- Level shelf behind a carriage; carries a swinging motor drive and a drag chain's end.
- Datum: pinion axis (0, 0); y toward the carriage, x along the beam.
- Carriage plate: back face at y = 68.5, x ±52. M4 screws come through it at x = 0 and ±40.
- Shoulder screws, M6: (−102, 12), (−78, 44), (0, 40).
- Spring block, 30 × 12 mm, at (−144, 88): two M4, 20 mm apart. It takes 279 N in y.
- Chain end: M5 at (54, −69) and (54, −99).
- The drive's belt and guard hang past the shelf over x −88 to 31.5, up to y = 29.5, and can swing 2 mm nearer.
- Underside 28 mm above a beam with a 19 mm rack.
- Drive: 2 kg near the datum, 235 N thrust in x. Chain: 10 N down.
- Grit, damp. 60 a year.

The drive hangs through the shelf's level, so the shelf goes round it. A strip from y = 33 to the carriage passes in front of the belt, 3.5 mm away at rest and still clear at full swing. A lobe at one end takes the pivot and the spring block, and an arm 26 mm wide reaches back to the chain.

It is laser-cut from 9.53 mm aluminium 6061 in one piece, so that pivot and spring block cannot shift against each other under the 279 N. The holes are made on the mill from one side, then the seating edge is milled with its three M4 threads, 12 mm deep.

That edge is the weak place. Drive and chain pull down with about 20 N × 69 mm + 10 N × 152 mm = 2.9 N m. Over half the plate's thickness that is 610 N, or about 200 N a screw. The thrust, 56 mm from the edge, adds 235 × 56 / 80 = 165 N at an outer screw; M4 carries both easily. No bracket is needed underneath, where the rack runs.

The part in CadQuery (millimetres):

```python
"""Drive shelf. It carries the X drive behind the carriage plate; its arm takes the X chain's end."""

import cadquery as cq

PLATE = 9.53  # aluminium plate
PITCH = {2: 0.4, 3: 0.5, 4: 0.7, 5: 0.8, 6: 1, 8: 1.25, 12: 1.75}  # ISO coarse threads
CELL = 40
BLOCK_H = 28
MODULE = 1
TEETH = 24
RACK_BAR = 19.05
MESH = RACK_BAR / 2 - MODULE + MODULE * TEETH / 2  # from the rack's middle to the pinion's axis
GANTRY_X = 50  # rear face of the beams, as the gantry stands
BEAM_FACE = GANTRY_X + 2 * CELL
MOUNT_EDGE = 33
PIVOT = (-102, 12)
STOP_PIN = (-78, 44)
GUIDE_PIN = (0, 40)
SPRING_U = -144
SPRING_V = 43.5
SPRING_BLOCK_V = 88
SPRING_BLOCK_SIZE = (30, 12, 14)
SPRING_BLOCK_SCREWS = 20
CARRIAGE_Y = -27  # as the carriage stands
CARRIAGE_X = BEAM_FACE + BLOCK_H
SHELF_SCREWS, SHELF_ARM, SHELF_BACK = (-40, 0, 40), (40, 66), -122
BIG_CHAIN = (48, 36, 73, 7, 52, 40, 30)
X_CHAIN_X, X_CHAIN_Y = GANTRY_X - 44.5, CARRIAGE_Y - 14


def row(count, pitch):
    return [(k - (count - 1) / 2) * pitch for k in range(count)]


def tapped(body, plane, points, size, depth):
    """Blind threads along the plane's normal, drilled three pitches deeper."""
    thread = plane.pushPoints(points).circle(size / 2).extrude(depth)
    drill = plane.pushPoints(points).circle(round(size - PITCH[size], 1) / 2).extrude(depth + 3 * PITCH[size])
    return body.cut(thread).cut(drill)


MOUNT_LOBE = [(PIVOT[0] + 11, MOUNT_EDGE), (PIVOT[0] + 11, PIVOT[1] - 16), (PIVOT[0] - 30, PIVOT[1] - 16)]
SPRING_BLOCK_HOLES = [(SPRING_U + u, SPRING_BLOCK_V) for u in row(2, SPRING_BLOCK_SCREWS)]
X_PINION_X = GANTRY_X + 1.5 * CELL - MESH
SHELF_EDGE = CARRIAGE_X - X_PINION_X
SHELF_CHAIN_HOLES = [(CARRIAGE_Y - X_CHAIN_Y + BIG_CHAIN[5], X_CHAIN_X - X_PINION_X + v) for v in row(2, BIG_CHAIN[6])]

tail, rim = SPRING_U - SPRING_BLOCK_SIZE[0] / 2 - 3, SPRING_BLOCK_V + 10
points = [(SHELF_ARM[1], SHELF_EDGE), (PIVOT[0] + 20, SHELF_EDGE), (SPRING_U + 24, rim), (tail, rim), (tail, SPRING_V), *MOUNT_LOBE[::-1],
          (SHELF_ARM[0], MOUNT_EDGE), (SHELF_ARM[0], SHELF_BACK), (SHELF_ARM[1], SHELF_BACK)]
piece = (
    cq.Workplane("XY")
    .polyline(points).close()
    .extrude(PLATE)
    .edges("|Z").fillet(7)
    .faces(">Z").workplane(origin=(0, 0, 0))
    .pushPoints([PIVOT, STOP_PIN, GUIDE_PIN]).hole(6)
    .pushPoints(SPRING_BLOCK_HOLES).hole(4)
    .pushPoints(SHELF_CHAIN_HOLES).hole(5)
)
edge = cq.Workplane("XZ", origin=(0, SHELF_EDGE, PLATE / 2))
piece = tapped(piece, edge, [(u, 0) for u in SHELF_SCREWS], 4, 12)

result = piece
```
